The plate closes the front of an actuator's tube and carries the rod's bush and seal. Zero is its rear face, on a gasket against the tube; x and y start at the rod's axis.

The tube's bore is 50 mm square. Its four M5 threads lie at x ±33, y ±23. Under the tube runs a sensor slot, 28.6 mm wide inside from y −27.6 to −32, with a 23.4 mm mouth down to −34. Both sides of the tube have the same slot, inside from x ±29 to ±33, with its mouth out to ±35. All three must stay open at this end.

The 28.55 mm rod slides in a bought bush, 32.54 mm outside and 15.9 mm long. Directly in front of it sits a lip seal, 50.8 × 6.4 mm. Both are pressed in, and must share the tube's axis. The retracted rod's eye begins 30 mm in front of zero. End thrust never reaches this plate; it sees only friction and slight side load. Rain and hose water do reach it. Yearly need: 8,000.

The outline, with its slot and four bolt holes, is the same all the way through, so it comes as an extrusion in 6063. Bush and seal seats are bored on the end of the bar, the plate is parted off and the spigot turned. Anodising follows.

Bush and seal stack to 22.3 mm. A plate that thick would stand far out of the tube, so it is 12.7 mm thick, and a 9.6 mm spigot carries the rest of the bush inside. The spigot is 49.6 mm round and centres the plate between the flats of the square bore, with 0.2 mm on each side.

The seal's seat is 6.4 mm deep, so the seal ends flush. Its wall is thinnest above the sensor slot: 27.6 − 25.4 = 2.2 mm, and 1.9 mm at the chamfered mouth. That is acceptable because no thrust comes here. Both seats have chamfered mouths for pressing in. The bolt holes are 5.6 mm.

Each side notch is stepped like the slot below: 28.6 mm wide out to x ±33 and 23.4 mm wide from there to ±35. A plain notch that narrows outward from x ±29 to ±35 would leave 25.1 mm at x ±33, where the tube has 28.6 mm, so a sensor of full width could not slide in.

CAD program (build123d, mm):

```python
"""Front plate."""

from build123d import *

BOLT_X, BOLT_Y = 33, 23  # the four M5 bolts at each end of the tube
M5_CLEAR = 5.6
SPIGOT_D = 49.6
TUBE_W = 58
TUBE_H = 56.4
LOBE_R = 5.2
SLOT_W, SLOT_MOUTH, LIP_X, LIP_Y, LIP_T = 28.6, 23.4, 35, 34, 2  # sensor T-slots in both sides and below
FRONT_T, SEAL_D, SEAL_W = 12.7, 50.8, 6.4
GUIDE_BUSH_D = 32.54
GUIDE_BUSH_L = 15.9
FRONT_SPIGOT_L = GUIDE_BUSH_L + SEAL_W - FRONT_T


def corners(x, y):
    return [(x, y), (-x, y), (-x, -y), (x, -y)]


BOLTS = corners(BOLT_X, BOLT_Y)


def section(*points):
    """A face through (radius, z) points, to be revolved about z."""
    with BuildSketch(Plane.XZ) as sketch:
        Polygon(*points, align=None)
    return sketch.sketch


def discs(d, places=((0, 0),), z=0):
    """Circles on the level z, for bosses and holes."""
    with BuildSketch(Plane.XY.offset(z)) as sketch:
        with Locations(*places):
            Circle(d / 2)
    return sketch.sketch


def front_profile():
    side, top, slot, mouth, edge = TUBE_W / 2, TUBE_H / 2, SLOT_W / 2, SLOT_MOUTH / 2, BOLT_X + LOBE_R
    with BuildSketch() as sketch:
        Polygon((0, top), (0, 0.6 - top), (slot, 0.6 - top), (slot, LIP_T - LIP_Y), (mouth, LIP_T - LIP_Y), (mouth, -LIP_Y), (24.5, -LIP_Y), (edge, 1.5 - top),
                (edge, -18), (LIP_X, -mouth), (LIP_X - LIP_T, -mouth), (LIP_X - LIP_T, -slot), (side, -slot),  # the side notches keep the tube's slots open
                (side, slot), (LIP_X - LIP_T, slot), (LIP_X - LIP_T, mouth), (LIP_X, mouth), (edge, 18), (edge, top), align=None)
        mirror(about=Plane.YZ)
        fillet(sketch.vertices().filter_by(lambda v: abs(v.X) > edge - 0.1 and abs(v.Y) > BOLT_Y), LOBE_R)
        fillet(sketch.vertices().filter_by(lambda v: 1 < abs(v.X) < LIP_X + 0.1 and (abs(v.Y) < 15 or abs(v.X) < 25)), 0.6)
        add(discs(M5_CLEAR, BOLTS), mode=Mode.SUBTRACT)
    return sketch.sketch


spigot, bush, seal, floor = SPIGOT_D / 2, GUIDE_BUSH_D / 2, SEAL_D / 2, FRONT_T - SEAL_W
with BuildPart() as plate:
    extrude(front_profile(), FRONT_T, dir=(0, 0, 1))
    revolve(section((0, 0), (spigot, 0), (spigot, 1 - FRONT_SPIGOT_L), (spigot - 1, -FRONT_SPIGOT_L), (0, -FRONT_SPIGOT_L)), Axis.Z)  # centres it in the tube
    revolve(section((0, FRONT_T), (seal + 0.3, FRONT_T), (seal, FRONT_T - 0.8), (seal, floor), (bush + 0.3, floor), (bush, floor - 0.8), (bush, -FRONT_SPIGOT_L), (0, -FRONT_SPIGOT_L)),
            Axis.Z, mode=Mode.SUBTRACT)  # seats of seal and bush

result = plate.part
```
